- Job: a decorative ear on each side of a reception robot's head. It also covers a hole in the head shell.
- Seat: a flat, upright oval on the shell, 76 mm fore and aft by 108 mm high.
- At the oval's centre is a 30.3 mm round hole. The shell curves away behind the flat seat, so the wall there is about 4 mm thick at the hole's front and 6.5 mm at its rear.
- Room: at most 20 mm outward from the seat, and 10 mm inward.
- Load: its own weight, and children's hands. Nothing sharp may face outward.
- Indoors. It must match the head shell, which is ABS, painted white.
- 60 a year.

This is a cosmetic cover with one flat interface, so its back follows the 76 × 108 mm seat exactly. ABS suits the ABS shell: both take the same adhesive, filler and paint.

The ear is a solid dome 16 mm high. Its section shrinks slowly at first and then faster, so the side curves over into a flat crown of about 37 × 69 mm and leaves no edge to catch a hand.

A 30 mm peg, 4.5 mm long, enters the 30.3 mm hole. It centres the ear while the adhesive sets. It just passes through the wall at the hole's front and ends about 2 mm short of the inner face at the rear, which is deep enough for centring. A round peg doesn't stop rotation, so the fitter lines up the two ovals by eye.

At 60 a year, filament printing avoids a mould. The ear prints crown up, with support under the rim round the peg. Filling and sanding then remove the layer steps before painting.

CAD program (CadQuery, mm):

```python
"""Ear."""

import math
import cadquery as cq

EAR = (38, 54)
EAR_H = 17
EAR_PEG = 30

sections = []
for angle in (0, 25, 50, 72):
    z = EAR_H * math.sin(math.radians(angle))
    radii = [v - 28 * (1 - math.cos(math.radians(angle))) for v in EAR]
    sections.append(cq.Workplane("XY", origin=(0, 0, z)).ellipse(*radii).val())

peg = cq.Workplane("XY", origin=(0, 0, -4.5)).circle(EAR_PEG / 2).extrude(4.5)
ear = cq.Workplane(obj=cq.Solid.makeLoft(sections)).union(peg)

result = ear
```
